A socket with a 13 mm through bore is pushed blind onto a ring of electrical pins, and this piece, standing in the middle of the ring, must centre it for at least 15 mm of travel before it meets the tallest pin. Taking the stainless flange's outer face as zero, the post stands in a blind seat 11 mm across and 8.5 mm deep, the tallest pin ends at 35 mm and nothing may pass 65 mm; live caps at 1000 V DC, 7.84 mm across on a 25.4 mm circle, surround it from 12 to 18 mm. Fitters may lean on its tip with 200 N, it is baked at 400 °C in air, and the yearly need is 1,000.

Side load and guidance set this shape. It is turned from 304L bar, the same family of steel as the flange, so the two expand together in the furnace and the bake.

The guide is 12.7 mm across, 0.15 mm a side under the socket's bore, and leaves 2.4 mm of air to the live caps. It stands 57 mm high. A 1.8 mm lead-in at 20° catches the bore, and full diameter begins at 55.2 mm, which is 20.2 mm above the tallest pin.

The stem is 10.9 mm, for a 0.05 mm braze gap a side, and a chamfer leads it into the seat. The seat's floor sets the height. The shoulder is 6 mm above the flange, so the joint stays open for a ring of filler and for inspection. At 200 N the stem sees 200 × 57 / 127 mm³ = 90 MPa, about half the yield of annealed 304L. A small pip stands in the middle of the end.

The part in CadQuery (millimetres):

```python
"""Post. Centres the socket before its contacts reach the pins. The flange's back is z = 0."""

from math import radians, sqrt, tan
import cadquery as cq

POST_SEAT_D, POST_SEAT_DEPTH = 11, 8.5  # blind, so that it adds no leak path
GAP = 0.05  # braze gap a side, between stem and seat
POST_D, POST_H = 12.7, 57
STEM_H = 6
STEM_D, STEM_CHAMFER = POST_SEAT_D - 2 * GAP, 0.4  # solid; the lathe's centre hole in its end is left undrawn
LEAD_IN, LEAD_ANGLE = 1.8, 20
PIP_D, PIP_H = 1.6, 0.3

r, stem = POST_D / 2, STEM_D / 2
pip_r = ((PIP_D / 2) ** 2 + PIP_H**2) / (2 * PIP_H)  # the pip is a spherical cap
pip_mid = (PIP_D / 4, POST_H + PIP_H - pip_r + sqrt(pip_r**2 - (PIP_D / 4) ** 2))

result = (
    cq.Workplane("XZ")
    .moveTo(0, -POST_SEAT_DEPTH)
    .lineTo(stem - STEM_CHAMFER, -POST_SEAT_DEPTH)
    .lineTo(stem, STEM_CHAMFER - POST_SEAT_DEPTH)
    .lineTo(stem, STEM_H)
    .lineTo(r, STEM_H)
    .lineTo(r, POST_H - LEAD_IN)
    .lineTo(r - LEAD_IN * tan(radians(LEAD_ANGLE)), POST_H)
    .lineTo(PIP_D / 2, POST_H)
    .threePointArc(pip_mid, (0, POST_H + PIP_H))
    .close()
    .revolve(360, (0, 0, 0), (0, 1, 0))
)
```
